- One ring sits at each end of a servo rotor's magnets; metal is drilled out of it to balance the rotor.
- It also gives the band that is wound over the magnets a place to end.
- Shaft seat: steel, ground to 30.03 mm. Up to 5 mm of length is free at each end; the shaft's collar, 36 mm across, is placed to suit.
- Magnets: ten poles round the shaft, 48.1 mm over their crowns, ending 0.2 mm from the ring. The band adds 0.25 mm a side.
- The stator's bore is 50 mm.
- 3000 rpm, about 100 °C. The ring must not work loose.
- 16,000 a year, two a motor.

A steel ring this close to the magnets would bridge neighbouring poles and waste their flux, so the ring is aluminium, 6061-T6. It is a plain round part, turned from tube and parted off.

Aluminium grows more than the steel shaft. Heat takes about 0.03 mm of the fit at 100 °C, so the bore is 29.96 mm: 0.07 mm of interference cold, and about 0.04 mm hot. Cold, hoop stress and pressure at the bore combine to some 165 MPa, 60% of the alloy's yield.

The outside is 48.1 mm, level with the magnets, so the band runs straight onto it. The ring is 4 mm thick: 2 mm for the band and enough depth for drilling. Holes are drilled at radius 21, where a 4 mm drill passes the shaft's collar with 1 mm to spare and leaves 1 mm of wall outside. A hole 3 mm deep to the drill's point removes 0.075 g, or 1.6 g mm; 3 mm at full width would let the point through the ring. All edges have 0.5 mm chamfers.

The part in OpenSCAD (millimetres):

```openscad
// Balance ring.

$fn = 96;

LEAD_IN = 0.5;
CORE_D = 42;
MAGNET_T = 3;
GLUE_LINE = 0.05;
ROTOR_D = CORE_D + 2 * (GLUE_LINE + MAGNET_T);
BALANCE_T = 4;
BALANCE_BORE = 29.96;  // shrunk on; heat takes 0.03 of the 0.07 fit

// The half section of a ring between two diameters, its corners chamfered by c.
module ring_section(inner, outer, z0, z1, c) {
    ri = inner / 2;
    ro = outer / 2;
    polygon([
        [ri + c, z0], [ro - c, z0],
        [ro, z0 + c], [ro, z1 - c],
        [ro - c, z1], [ri + c, z1],
        [ri, z1 - c], [ri, z0 + c]
    ]);
}

rotate_extrude()
    ring_section(BALANCE_BORE, ROTOR_D, 0, BALANCE_T, LEAD_IN);
```
